- Purpose: the part that a finger presses on a menu button, three to a controller, 12,000 a year.
- Datum: the tip of the switch's round stem, which is 3.5 mm in diameter.
- The front panel has a 9.2 mm hole, centred on the stem. Its outer surface is 0.3 mm above the tip and its underside 1.5 mm below.
- The switch moves 0.25 mm at 3.2 N and returns by itself.
- The part must not come out through the panel, and must not rub in the hole.
- Assembly is from behind the panel, with the part already on its stem.

To stay behind the panel, the cap has a hidden rim 10.2 mm across, 0.5 mm a side larger than the hole. The rim sits 0.6 mm below the panel, so it never touches in normal use. The 8.4 mm body has 0.4 mm of play all round.

A blind socket, 3.42 mm wide and 3.1 mm deep, presses onto the 3.5 mm stem with no glue or clip. The 1.5 mm top rests on the stem's tip. That puts the pressing face 1.2 mm above the panel, still 0.95 mm proud when pressed.

It is moulded in white PC-ABS. The body has 1° of draft and a 0.5 mm rounded edge for the finger. The gate is on the rim, where its mark stays out of sight.

CAD program (CadQuery, mm):

```python
"""Key cap. z = 0 is the rim's underside; the tip of the switch's stem is at z = 3.1."""

import cadquery as cq

TOP = 1.5
KEY_D = 8.4

KEY_H = 4.6
KEY_RIM = 10.2
STEM_D = 3.5

cap = (
    cq.Workplane("XY")
    .circle(KEY_D / 2)
    .extrude(KEY_H, taper=1)
    .faces(">Z")
    .edges()
    .fillet(0.5)
)
rim = cq.Workplane("XY").circle(KEY_RIM / 2).extrude(1)  # keeps it behind the front panel
stem = cq.Workplane("XY").circle(STEM_D / 2 - 0.04).extrude(KEY_H - TOP)

result = cap.union(rim).cut(stem)
```
